This is the outer skin over the top, front and rear of a robot's control cabinet. Datum: floor under the arm's axis; x forward, z up.

- Planes: rear x −250, front 835, top z 860, lower edge z 140. Side panels close it at y ±238.
- Top: the arm's foot clamps through it to a frame below, with M8 at (±65, ±45), (±45, ±65) and 8 mm pins at (0, ±65). M6 at (0, ±125) and (235, −120).
- Connector at (210, 90), turned 35°: opening 52 × 35, M4 on 70 × 32.
- Lights at (715, ±187): 16 mm neck, three M4 on a 48 mm circle, one of them straight forward. Pendant bracket: M4 at x 765 and 801, y ±85. These threads lie in a welded strip below.
- Front: doorway 530 high × 370, centred at z 495.
- Rear: a 116 mm fan at z 300 and an outlet filter of the same size at z 700, M4 on 105 mm squares; M16 at (y −150, z 220) and (50, 812); 22 mm button at (−40, 812).
- Wiped with disinfectant.

Top, front and rear are one strip of 2 mm stainless 304, folded down twice. Three separate panels would put two weld seams along the edges that are wiped most. The flat blank is about 2,520 × 476 mm, and one laser program cuts every opening, so their positions do not depend on welding.

The arm's load passes straight through the clamped deck, so 2 mm is enough. The holes for the M8 screws and for the 8 mm pins are all 9 mm: the pins must locate the arm on the frame, never on the sheet.

Holes above the welded strip are 5.5 mm for M4, because the strip's threads may sit slightly off. Connector, fan and filter have no strip behind them, so 5.4 mm holes take pressed-in nuts there. The inner bend radius equals the sheet, 2 mm.

The part in CadQuery (millimetres):

```python
"""Cabinet shell, drawn upside down: the top's outside lies on z = 0, and front and rear fold up.
The origin is the brief's (292.5, 0, 860); x runs forward as there, y and z run the other way."""

import math
import cadquery as cq

CLEAR = {3: 3.4, 4: 4.5, 5: 5.5, 6: 6.6, 8: 9}
CLINCH_HOLE = 5.4
PANEL_CLEAR = 5.5  # for M4, with room for a weldment's scatter
REAR, FRONT, HALF_WIDTH, DECK, SHEET = -250, 835, 240, 860, 2
BEND_RADIUS = SHEET
MIDDLE = (REAR + FRONT) / 2
PLINTH_TOP = 140
POST_SCREWS = [(x * i, y * j) for x, y in ((65, 45), (45, 65)) for i in (-1, 1) for j in (-1, 1)]
POST_DOWELS = [(0, -65), (0, 65)]
DECK_SCREWS = [(0, -125), (0, 125)]
DECK_EARTH_AT = (235, -120)
DOOR_HEIGHT = 495
DOORWAY = (530, 370)
LIGHTS = [(715, -187), (715, 187)]
LIGHT_FOOT_CIRCLE = 48
DECK_SOCKET_AT, DECK_SOCKET_TURN = (210, 90), 35
DECK_CUT_OUT = (52, 35)
DECK_SOCKET_PITCH = (70, 32)
REAR_STOP_AT = (-40, 812)
LINE_SOCKET_AT = (50, 812)
BRACKET_BEND_AT = 831
BRACKET_SCREWS = [(x, y) for x in (-66, -30) for y in (-85, 85)]
PANEL_HOLE = 22.5
FAN = 116
FAN_HEIGHTS = (700, 300)
FAN_PITCH = 105
MAINS_AT = (-150, 220)


def polar(radius, angle):
    return radius * math.cos(math.radians(angle)), radius * math.sin(math.radians(angle))


def bolt_circle(diameter, count, first=0):
    return [polar(diameter / 2, first + k * 360 / count) for k in range(count)]


def square_of(pitch, at=(0, 0)):
    return [(at[0] + i * pitch / 2, at[1] + j * pitch / 2) for i in (-1, 1) for j in (-1, 1)]


def drills(workplane, holes):
    """Round holes (diameter, points) through one sheet."""
    for diameter, points in holes:
        workplane = workplane.pushPoints(points).circle(diameter / 2).extrude(SHEET)
    return workplane


LIGHT_SCREWS = bolt_circle(LIGHT_FOOT_CIRCLE, 3)
DECK_SOCKET_SCREWS = [(i * DECK_SOCKET_PITCH[0] / 2, j * DECK_SOCKET_PITCH[1] / 2) for i in (-1, 1) for j in (-1, 1)]
AT_DECK_SOCKET = cq.Location((*DECK_SOCKET_AT, DECK), (0, 0, 1), DECK_SOCKET_TURN)


def deck_nuts():
    return [(AT_DECK_SOCKET * cq.Location((x, y, 0))).toTuple()[0][:2] for x, y in DECK_SOCKET_SCREWS]


def doubler_threads():
    groups = [(light, LIGHT_SCREWS) for light in LIGHTS] + [((BRACKET_BEND_AT, 0), BRACKET_SCREWS)]
    return [(x0 + x, y0 + y) for (x0, y0), points in groups for x, y in points]


def on_deck(points):
    return [(x - MIDDLE, -y) for x, y in points]


def on_rear(*points):
    return [(-y, DECK - z) for y, z in points]


# Deck, front and rear in one piece.
length, width, height = FRONT - REAR, 2 * (HALF_WIDTH - SHEET), DECK - PLINTH_TOP
inside = (
    cq.Workplane("XY", origin=(0, 0, SHEET))
    .box(length - 2 * SHEET, width, height - SHEET, centered=(True, True, False))
    .edges("|Y and <Z")
    .fillet(BEND_RADIUS)
)
shell = (
    cq.Workplane("XY")
    .box(length, width, height, centered=(True, True, False))
    .edges("|Y and <Z")
    .fillet(BEND_RADIUS + SHEET)
    .cut(inside)
)

deck_holes = drills(cq.Workplane("XY"), [
    (CLEAR[8], on_deck(POST_SCREWS + POST_DOWELS)),
    (CLINCH_HOLE, on_deck(deck_nuts())),
    (PANEL_CLEAR, on_deck(doubler_threads())),
    (CLEAR[6], on_deck([*DECK_SCREWS, DECK_EARTH_AT])),
    (16.5, on_deck(LIGHTS)),
])
deck_cut_out = (
    cq.Workplane("XY")
    .box(*DECK_CUT_OUT, 4 * SHEET)
    .edges("|Z")
    .fillet(3)
    .rotate((0, 0, 0), (0, 0, 1), -DECK_SOCKET_TURN)
    .translate((*on_deck([DECK_SOCKET_AT])[0], 0))
)

doorway = (
    cq.Workplane("XY")
    .box(4 * SHEET, DOORWAY[1], DOORWAY[0])
    .edges("|X")
    .fillet(10)
    .translate((FRONT - MIDDLE, 0, DECK - DOOR_HEIGHT))
)

fans = on_rear(*[(0, z) for z in FAN_HEIGHTS])
rear_holes = drills(cq.Workplane("YZ", origin=(REAR - MIDDLE, 0, 0)), [
    (FAN + 1, fans),
    (CLINCH_HOLE, [p for fan in fans for p in square_of(FAN_PITCH, fan)]),
    (16.5, on_rear(MAINS_AT, LINE_SOCKET_AT)),
    (PANEL_HOLE, on_rear(REAR_STOP_AT)),
])

result = shell.cut(deck_holes).cut(deck_cut_out).cut(doorway).cut(rear_holes)
```
